Two of these, facing each other in one greased 45 mm bore, drive an actuator's pinion from opposite sides, each with 1,590 N at 10 bar over a 15.7 mm stroke; 6,000 are needed a year. The pinion has 16 teeth of module 1.25, 20 degrees, shifted 0.6, with its pitch line for the rack 10.75 mm from the bore's axis, tips at 12 mm and a face of about 23 mm. In the inner position the head's inner face is 22.5 mm from the pinion's axis, and the toothed arm must stop short of the opposite head, 45 mm away. With its stops backed off, the pinion turns 5 degrees past either end, which takes each piston 0.9 mm further. The piston carries a 40 x 2.5 O-ring, a split bearing band 3 wide and 1.4 thick, and behind the teeth, 33 mm from the head's inner face, a bearing pad 11.6 x 7.5 with a 3.1 mm peg 3 long.

Head and rack are one A380 casting; 6,000 a year pays for the die, and only the head's outside and grooves, the toothed face and the pad's seat are cut. The head is 44.5 mm across, so it hangs on its band clear of the bore. It is hollowed to a 4 mm web with two ribs, and channels in the rack's back even out the wall.

The O-ring's groove is 40.8 mm at its root and squeezes the cord by 16 percent. Seven tooth gaps cover the four teeth of a quarter turn with some to spare. With all the thrust on one tooth's tip, 1,590 x 2.6 ÷ (22 x 3.04² ÷ 6) gives about 120 MPa, against a yield of about 160.

The rack is 42 mm long, 3 mm short of the opposite head, and still 1.3 mm short when both pistons run 5 degrees past the inner position. The pad sits on a flat 20.3 mm from the axis, its peg pressed into a 3 mm hole.

CAD program (build123d, mm):

```python
"""Piston: the bore's axis is Z, the head's inner face lies at z = 0 and the rack rises above it on the +Y side."""

from math import pi, radians, tan
from build123d import *

UP = (Align.CENTER, Align.CENTER, Align.MIN)
DRAFT, DRILL_POINT = 1, 140
RING_GROOVE = 3.15
BORE = 45
LEAD_IN = 0.5
MODULE, TEETH, SHIFT, PRESSURE_ANGLE, BACKLASH = 1.25, 16, 0.6, 20, 0.06
PITCH_R, TOOTH_PITCH = MODULE * TEETH / 2, pi * MODULE
RACK_LINE = PITCH_R + SHIFT * MODULE
HEAD_D, HEAD_T, WEB_T, HOLLOW_D = BORE - 0.5, 12, 4, 35
HEAD_AT, RACK_L, RACK_W, RACK_BACK, RACK_GAPS = 22.5, 42, 27, 22, 7
RACK_FACE = RACK_LINE - MODULE + 0.2  # clears the pinion's tips 5 degrees past the inner position
FIRST_GAP, RACK_HEEL = HEAD_AT - TOOTH_PITCH, 10
CHANNEL_W, CHANNEL_PITCH, CHANNEL_FLOOR = 2.5, 11, 15
PISTON_SEAL_D, PISTON_SEAL_W, PISTON_SEAL_AT = 40.8, 3.3, -5.3
BAND_T, BAND_AT = 1.5, -10.2
GUIDE_L = 12
GUIDE_AT = 33
GUIDE_FLOOR = 20.3
GUIDE_PEG_D = 3
GUIDE_PEG_L = 3


def slab(outline, height, taper=DRAFT, edge=0):
    """An outline raised from z = 0 with draft, its top edge rounded."""
    with BuildPart() as part:
        extrude(outline, amount=height, dir=(0, 0, 1))
        draft(faces().filter_by(Plane.XY, reverse=True), Plane.XY, taper)
        if edge:
            fillet(edges().group_by(Axis.Z)[-1], edge)
    return part.part


def circle(d):
    return Face(Wire.make_circle(d / 2))


def turned(*points):
    """A profile of (radius, z) revolved about Z."""
    with BuildPart() as part:
        with BuildSketch(Plane.XZ):
            Polygon(*points, align=None)
        revolve(axis=Axis.Z)
    return part.part


def tube(bore, outside, length, at=0):
    return turned((bore / 2, at), (outside / 2, at), (outside / 2, at + length), (bore / 2, at + length))


def point_length(d):
    return d / 2 / tan(radians(DRILL_POINT / 2))


def drilled(d, depth):
    return turned((0, 0), (0, -depth - point_length(d)), (d / 2, -depth), (d / 2, 0))


def piston_casting():
    with BuildSketch() as rack:
        with Locations((0, RACK_FACE - 1.1)):  # stock and draft on the toothed face
            Rectangle(RACK_W, RACK_BACK, align=(Align.CENTER, Align.MIN))
        Circle(RACK_BACK, mode=Mode.INTERSECT)
        with Locations((0, CHANNEL_FLOOR)), GridLocations(CHANNEL_PITCH, 0, 2, 1):  # channels even out the wall
            Rectangle(CHANNEL_W, RACK_BACK, align=(Align.CENTER, Align.MIN), mode=Mode.SUBTRACT)
        fillet(vertices(), 1)
    with BuildSketch() as pockets:
        Circle(HOLLOW_D / 2)
        with PolarLocations(0, 2, 0, 180):
            Rectangle(HEAD_D, 2.5, mode=Mode.SUBTRACT)
        fillet(vertices(), 2.5)
    with BuildPart() as piston:
        with Locations((0, 0, -HEAD_T)):
            add(slab(circle(HEAD_D + 2), HEAD_T, 1.5))
        add(slab(rack.sketch, RACK_L))
        fillet(faces().filter_by(Plane.XY).sort_by(Axis.Z)[1].inner_wires().edges(), 0.8)
        with Locations((0, 0, -HEAD_T)):
            add([slab(pocket, HEAD_T - WEB_T, 3.5, edge=1.5) for pocket in pockets.faces()], mode=Mode.SUBTRACT)
    return piston.part


with BuildPart() as piston:
    add(piston_casting())
    add(tube(HEAD_D, 2 * BORE, RACK_L, -HEAD_T), mode=Mode.SUBTRACT)
    add(tube(PISTON_SEAL_D, BORE, PISTON_SEAL_W, PISTON_SEAL_AT), mode=Mode.SUBTRACT)
    add(tube(BORE - 2 * BAND_T, BORE, RING_GROOVE, BAND_AT), mode=Mode.SUBTRACT)
    with Locations((0, 0, RACK_HEEL)):
        Box(BORE, 2 * RACK_FACE, RACK_L, align=UP, mode=Mode.SUBTRACT)
    with BuildSketch(Plane.YZ):
        mouth, root = (TOOTH_PITCH / 4 + BACKLASH / 2 + h * MODULE * tan(radians(PRESSURE_ANGLE)) for h in (1, -1.25))
        with Locations([(RACK_LINE - MODULE, FIRST_GAP + i * TOOTH_PITCH) for i in range(RACK_GAPS)]):
            Polygon((0, -mouth), (2.25 * MODULE, -root), (2.25 * MODULE, root), (0, mouth), align=None)
    extrude(amount=RACK_W, both=True, mode=Mode.SUBTRACT)
    with BuildSketch(Plane.ZX.offset(GUIDE_FLOOR)), Locations((GUIDE_AT, 0)):
        Rectangle(GUIDE_L, RACK_W)
    extrude(amount=RACK_BACK, mode=Mode.SUBTRACT)
    with Locations(Plane.ZX.offset(GUIDE_FLOOR)), Locations((GUIDE_AT, 0)):
        add(drilled(GUIDE_PEG_D, GUIDE_PEG_L + LEAD_IN), mode=Mode.SUBTRACT)

result = piston.part
```
